Wanted: a swinging blade for a rotary mower, two per machine, 1,200 a year.

It hangs under a rotating carrier on a bolt with a 22 mm journal, 165 mm from the axis of rotation. The journal leaves 4.4 mm between the carrier's underside and the bolt's head; the head is 6 mm high and up to 35 mm across. The cutting circle is 550 mm, and the edge must run 14.4 mm below the carrier's underside, lower than everything else, the bolt's head included. Seen from above, the cutter turns clockwise at 2,800 rpm.

Centrifugal force holds the blade outward. When it hits a stone it must be free to swing right back under the carrier and return. It should also lift the grass before cutting, and throw the clippings. It meets soil, stones and wet grass all day, and is reground in the workshop.

The bolt's head would scrape the ground if the blade were flat, so I crank it down 10 mm just outside the pivot. The edge then runs 4 mm below the head.

The blank is 42CrMo4, 4 mm, laser-cut, folded and hardened to about 45 HRC, so that it holds an edge without breaking on stones. On the 4.4 mm journal it has 0.4 mm of end play, and its 22.4 mm hole the same play across: it always swings freely.

The outer 53 mm of the leading side is ground to 25 degrees, with a 0.4 mm land against chipping. Behind it a wing bent up by 22 degrees makes the draught. The wing rises to 12 mm, still 2.4 mm under the carrier when the blade folds back.

The blade is 60 mm wide and weighs about 0.22 kg. At 209 mm radius it pulls with 4 kN, or 45 MPa between hole and journal.

The model, in build123d:

```python
"""Blade."""

import math
from build123d import *

UP = (0, 0, 1)
RIGHT = (1, 0, 0)
HEAVY = 4
CUT_D = 550
BLADE_PIVOT = 165
BLADE_W = 60
BLADE_PLAY = 0.4
BLADE_L = math.sqrt((CUT_D / 2) ** 2 - (BLADE_W / 2) ** 2) - BLADE_PIVOT
BLADE_DROP, BLADE_KNEE, BLADE_SLOPE = 10, 28, 24  # cranked down, so that its bolt's head lies above the cut
EDGE_FROM, EDGE_ANGLE, EDGE_LAND, WING_FROM, WING_ANGLE = 55, 25, 0.4, 68, 22
BLADE_JOURNAL = (22, HEAVY + BLADE_PLAY)


def polar(r, angle, about=(0, 0)):
    return about[0] + r * math.cos(math.radians(angle)), about[1] + r * math.sin(math.radians(angle))


def rounded(*points):
    """A polygon; a corner with a third number is rounded with that radius."""
    with BuildSketch() as shape:
        with BuildLine():
            Polyline([p[:2] for p in points], close=True)
        make_face()
        for u, v, r in (p for p in points if len(p) == 3):
            fillet(shape.vertices().sort_by_distance((u, v))[0], r)
    return shape.sketch


def folded(points, t, r=None):
    """The section of a folded sheet with inside radius r: its metal lies to the left of the points."""
    r, line = r or t, [Vector(p) for p in points]
    left = [(b - a).normalized().rotate(Axis.Z, 90) for a, b in zip(line, line[1:])]
    near, far = [points[0]], [tuple(line[0] + left[0] * t)[:2]]
    for p, a, b in zip(line[1:], left, left[1:]):
        outside, q = a.cross(b).Z > 0, p + (a + b) * (t / (1 + a.dot(b)))
        near.append((p.X, p.Y, r + t * outside))
        far.append((q.X, q.Y, r + t * (not outside)))
    return rounded(*near, points[-1], tuple(line[-1] + left[-1] * t)[:2], *far[::-1])


def drill(plane, points, d, reach=1000):
    """In a part: holes square to the plane, as far as reach to either side."""
    with Locations(*[plane.location * Location(p) for p in points]):
        Cylinder(d / 2, 2 * reach, mode=Mode.SUBTRACT)


def blade_blank():
    """About its pivot, with the edge at z = 0: it leads with -y, and the wing behind the edge lifts the grass."""
    half, notch, foot = BLADE_W / 2, WING_FROM - 2 * HEAVY, BLADE_KNEE + BLADE_DROP / math.tan(math.radians(BLADE_SLOPE))
    with BuildPart() as blade:
        extrude(Plane.XZ * folded([(-25, BLADE_DROP), (BLADE_KNEE, BLADE_DROP), (foot, 0), (BLADE_L, 0)], HEAVY, 2 * HEAVY), amount=half, both=True)
        plan = rounded((-25, -half, 24), (BLADE_L, -half), (BLADE_L, 0), (notch, 0, 6), (notch, half, 4), (-25, half, 24))
        extrude(plan, amount=BLADE_DROP + HEAVY, dir=UP, mode=Mode.INTERSECT)
        wing = folded([(-5, 0), (8, 0), polar(22, WING_ANGLE, (8, 0))], HEAVY, 2 * HEAVY)
        extrude(Plane.YZ.offset(WING_FROM) * wing, amount=BLADE_L - WING_FROM, dir=RIGHT)
        drill(Plane.XY, [(0, 0)], BLADE_JOURNAL[0] + BLADE_PLAY)
    return blade.part


y, rise = -BLADE_W / 2, math.tan(math.radians(EDGE_ANGLE))
with BuildPart() as blade:
    add(blade_blank())
    extrude(Plane.YZ.offset(EDGE_FROM) * rounded((y, EDGE_LAND), (y + 10, EDGE_LAND + 10 * rise), (y, EDGE_LAND + 10 * rise)), amount=BLADE_L, dir=RIGHT, mode=Mode.SUBTRACT)

result = blade.part
```
